The encoder cable of a servo motor plugs in here: 5 V at 0.1 A and a serial pair, past a wall that must stop water jets. The socket is welded onto a flat on a PBT cover, and from the middle of that flat (z outward, y toward the shaft's end) the opening is 16.24 x 16.44 mm for 0.8 mm of depth and 15.56 x 15.76 below, with a ledge and the cover's end 10.5 mm away in y. The plug has nine contacts for pins of 0.4 x 0.8 mm, 1.5 mm apart, five at y -1.4 and four at y 1.4, enters a keyed shroud of 17.2 x 13 mm and is held by M2 screws at x ±6.8; five leads are soldered on from inside, and 100,000 sockets are needed a year.

It has to weld to the cover, so it is moulded in the same glass-filled PBT, round the nine brass pins. No pin hole then needs a separate seal.

A 25.6 x 20.4 mm plate covers the opening and stays 0.3 mm off the ledge and the cover's end. Below it a tongue with 1.2 mm walls enters by 2 mm. Its first 0.8 mm fits the mouth with 0.1 mm of play; the rest is the shear weld, shown as finished, which melts 0.24 mm a side.

The floor is 2 mm thick and grips the pins' barbs. Their tails stand 2.8 mm below it for soldering. Above, they end 0.6 mm below the rim of a 3.8 mm shroud, which guards them. A rib keys the plug.

Two bosses take 3 mm brass inserts for the M2 screws. Their blind holes leave 1.1 mm of floor, so no water passes there. The holes are moulded at 2.7 mm and the inserts set in hot, since a 3 mm hole, as wide as the inserts, would leave the knurls nothing to bite into.

The part in build123d (millimetres):

```python
"""Encoder socket."""

from build123d import *

DRAFT = 1
WELL = (15.8, 16)  # the leads' way down from the socket, measured in the weld
SHEAR = 0.24
SHEAR_L = 1.2
WELD_LEAD = 0.8
SHROUD_WALL = 1.1
SHROUD_R = 1.6
SHROUD_KEY = 1.2
INSERT_HOLE, INSERT_L = 2.7, 2.5  # the hole is 0.3 under the insert's knurls, which are set in hot
SIGNAL_PLATE = (25.6, 20.4, 2.8)
SIGNAL_STEP = (23.6, 18.4, 0.6)
SIGNAL_R = 3
SIGNAL_SHROUD, SIGNAL_INSERTS, SIGNAL_BOSS = (19.4, 15.2, 3.8), 6.8, (5.2, 2.6)
TONGUE_H, TONGUE_T, SIGNAL_FLOOR = WELD_LEAD + SHEAR_L, 1.2, 2
PIN_T, PIN_W, PIN_L, PIN_BARB, PIN_Z = 0.4, 0.8, 8, (1.6, 1), -1.4
PIN_PITCH, PIN_ROWS = 1.5, ((-1.4, 5), (1.4, 4))  # the rear row is wired
UP = (Align.CENTER, Align.CENTER, Align.MIN)
DOWN = (Align.CENTER, Align.CENTER, Align.MAX)
PIN_XY = [((k - (count - 1) / 2) * PIN_PITCH, y) for y, count in PIN_ROWS for k in range(count)]
PIN_PLACES = [Pos(x - PIN_T / 2, y, PIN_Z) * Location(Plane.YZ) for x, y in PIN_XY]


def drafted(sketch, z, height, angle=DRAFT):
    """A prism on the sketch from z, up or down, that narrows by the draft angle."""
    prisms = []
    for face in sketch.faces():
        prism = Solid.extrude(face.moved(Pos(0, 0, z)), (0, 0, height))
        walls = [f for f in prism.faces() if abs(f.normal_at().Z) < 0.5]
        prisms.append(prism.draft(walls, Plane((0, 0, z), z_dir=(0, 0, height)), angle))
    return prisms


def drafted_box(width, depth, radius, z, height, at=(0, 0), angle=DRAFT):
    with BuildSketch() as plan:
        with Locations(at):
            RectangleRounded(width, depth, radius)
    return drafted(plan.sketch, z, height, angle)


def well_box(grow, depth):
    return drafted_box(WELL[0] + 2 * grow, WELL[1] + 2 * grow, SHROUD_R + grow, 0, -depth)


def shroud(size, z):
    """The wall round a socket's contacts, with a rib that keys the plug."""
    width, depth, height = size
    wall = drafted_box(width, depth, SHROUD_R, z, height, angle=DRAFT / 2)
    room = drafted_box(width - 2 * SHROUD_WALL, depth - 2 * SHROUD_WALL, SHROUD_R - SHROUD_WALL, z, height, angle=-DRAFT)
    key = drafted_box(SHROUD_KEY, SHROUD_KEY, 0.3, z, height, (width / 8, depth / 2 - SHROUD_WALL))
    with BuildPart() as part:
        add(wall)
        add(room, mode=Mode.SUBTRACT)
        add(key)
    return part.part


SIGNAL_TOP = SIGNAL_PLATE[2] + SIGNAL_STEP[2]


def encoder_socket_body(welded=True):
    plate = drafted_box(*SIGNAL_PLATE[:2], SIGNAL_R, 0, SIGNAL_PLATE[2])
    step = drafted_box(*SIGNAL_STEP[:2], SIGNAL_R, SIGNAL_PLATE[2], SIGNAL_STEP[2])
    tongue = well_box(SHEAR / 2, WELD_LEAD) + well_box(0, TONGUE_H) if welded else well_box(SHEAR / 2, TONGUE_H)
    wall = shroud(SIGNAL_SHROUD, SIGNAL_TOP)
    room = drafted_box(WELL[0] - 2 * TONGUE_T, WELL[1] - 2 * TONGUE_T, 1, -TONGUE_H, TONGUE_H + SIGNAL_TOP - SIGNAL_FLOOR)
    with BuildPart() as socket:
        add(plate)
        fillet(socket.edges().group_by(Axis.Z)[-1], 0.9)
        add(step + tongue)
        add(room, mode=Mode.SUBTRACT)
        add(wall)
        with Locations((-SIGNAL_INSERTS, 0, SIGNAL_TOP), (SIGNAL_INSERTS, 0, SIGNAL_TOP)):
            Cylinder(SIGNAL_BOSS[0] / 2, SIGNAL_BOSS[1], align=UP)
            with Locations((0, 0, SIGNAL_BOSS[1])):
                Cylinder(INSERT_HOLE / 2, INSERT_L + 1, align=DOWN, mode=Mode.SUBTRACT)
    return socket.part


def make_signal_pin():
    with BuildPart() as pin:
        with BuildSketch() as flat:
            Rectangle(PIN_W, PIN_L, align=(Align.CENTER, Align.MIN))
            chamfer(flat.vertices().group_by(Axis.Y)[-1], PIN_W / 4)
            with Locations((0, SIGNAL_TOP - SIGNAL_FLOOR / 2 - PIN_Z)):
                Rectangle(*PIN_BARB)
        extrude(amount=PIN_T)
    return pin.part


body, pin = encoder_socket_body(), make_signal_pin()
with BuildPart() as socket:
    add(body)
    add([pin.moved(place) for place in PIN_PLACES], mode=Mode.SUBTRACT)

result = socket.part
```
